Ahead of a robot car's chassis hang a camera and a bar of floor sensors, and one part must carry both from the underside of the deck. From the car's centre line and axle, with y to the rear, the deck's underside is 66.2 mm over the floor and ends at y -27.9; it has M3 nuts at x ±13, y -22.5, and below its front edge the chassis leaves a gap between x -23 and 23. The sensor bar hangs on two M3 studs at x ±15.5, y -34.4, and the camera's flat back stands at y -43 with M3 threads at x ±12, 77.5 mm over the floor, and case screw heads from x ±21.5 outward. In a forward fall the floor pushes the bar up with about 50 N at y -52; 2,000 cars a year are planned.

The fall decides the thickness. The floor's 50 N acts 24 mm ahead of the deck's edge, where the foot bends. I use 2.28 mm 5052 aluminium. With a 16 mm window cut in the foot, 24 mm of its width remains there, and the stress is 1,195 N mm / 20.8 mm³ = 57 MPa, well below yield.

An angle with one bend serves both loads. The foot lies flat under the deck and takes the two deck screws and the bar's studs. The upright meets the camera's back. Both are 40 mm wide, which leaves 3 mm each side in the chassis gap and passes inside the camera's screw heads.

This weight hangs ahead of the axle of a car that must balance, so I remove what the load doesn't need: the 16 x 14 mm window in the foot, and a notch 14 mm wide and 10 mm deep in the upright between the camera screws. The foot's four holes are drilled after bending, which keeps them true to the upright.

CAD program (build123d, mm):

```python
"""Front bracket. x and y are the car's; the part's z = 0 is the foot's underside, 63.94 mm over the floor."""

from build123d import *

THICK, THICK_BEND = 2.28, 2.3  # chassis and front bracket; stock sheet and its least radius
THICK_OUT = THICK + THICK_BEND
CLEAR = {2: 2.2, 2.5: 2.7, 3: 3.4}
DECK_Z = 68.5
BRACKET_SCREWS = [(-13, -22.5), (13, -22.5)]  # a driver reaches them from below, past the motors
CAMERA_Y, CAMERA_Z = -43, 69.5
CAMERA_MOUNT = (12, 8)
BRACKET_HALF, BRACKET_BACK, BRACKET_TOP = 20, -14, 84
BRACKET_WINDOW, BRACKET_FORK = (16, 14), (14, 10)  # they take weight off the front
BRACKET_Z = DECK_Z - 2 * THICK
LINE_POST = (15.5, -34.4)


def fold(centre, along, out, thickness, radius):
    """The section of a right-angle bend about centre, from the direction out a quarter turn about along."""
    with BuildSketch(Plane(centre, x_dir=out, z_dir=along)) as sketch:
        Circle(radius + thickness)
        Circle(radius, mode=Mode.SUBTRACT)
        Rectangle(20, 20, align=Align.MIN, mode=Mode.INTERSECT)
    return sketch.sketch


def bracket_foot():
    with BuildSketch() as foot:
        front = CAMERA_Y + THICK_OUT
        with Locations((0, front)):
            Rectangle(2 * BRACKET_HALF, BRACKET_BACK - front, align=(Align.CENTER, Align.MIN))
        fillet(foot.vertices().group_by(Axis.Y)[-1], 3)
        with Locations((0, BRACKET_BACK - 4)):
            RectangleRounded(*BRACKET_WINDOW, 2, align=(Align.CENTER, Align.MAX), mode=Mode.SUBTRACT)
    return foot.sketch


def bracket_upright():
    with BuildSketch() as upright:
        with Locations((0, THICK_OUT)):
            Rectangle(2 * BRACKET_HALF, BRACKET_TOP - BRACKET_Z - THICK_OUT, align=(Align.CENTER, Align.MIN))
        with Locations((0, BRACKET_TOP - BRACKET_Z)):
            RectangleRounded(BRACKET_FORK[0], 2 * BRACKET_FORK[1], 3, mode=Mode.SUBTRACT)
        fillet(upright.vertices().group_by(Axis.Y)[-1], 3)
        with Locations(*[(side * CAMERA_MOUNT[0], CAMERA_Z + CAMERA_MOUNT[1] - BRACKET_Z) for side in (-1, 1)]):
            Circle(CLEAR[3] / 2, mode=Mode.SUBTRACT)
    return upright.sketch


LINE_POSTS = [(side * LINE_POST[0], LINE_POST[1]) for side in (-1, 1)]

with BuildPart() as bracket:
    extrude(bracket_foot(), THICK)
    extrude(fold((0, CAMERA_Y + THICK_OUT, THICK_OUT), (1, 0, 0), (0, -1, 0), THICK, THICK_BEND), BRACKET_HALF, both=True)
    extrude(Plane.XZ.offset(-CAMERA_Y) * bracket_upright(), THICK, dir=(0, 1, 0))
    with Locations(Plane.XY.offset(THICK)), Locations(*BRACKET_SCREWS, *LINE_POSTS):
        Hole(CLEAR[3] / 2, THICK)

result = bracket.part
```
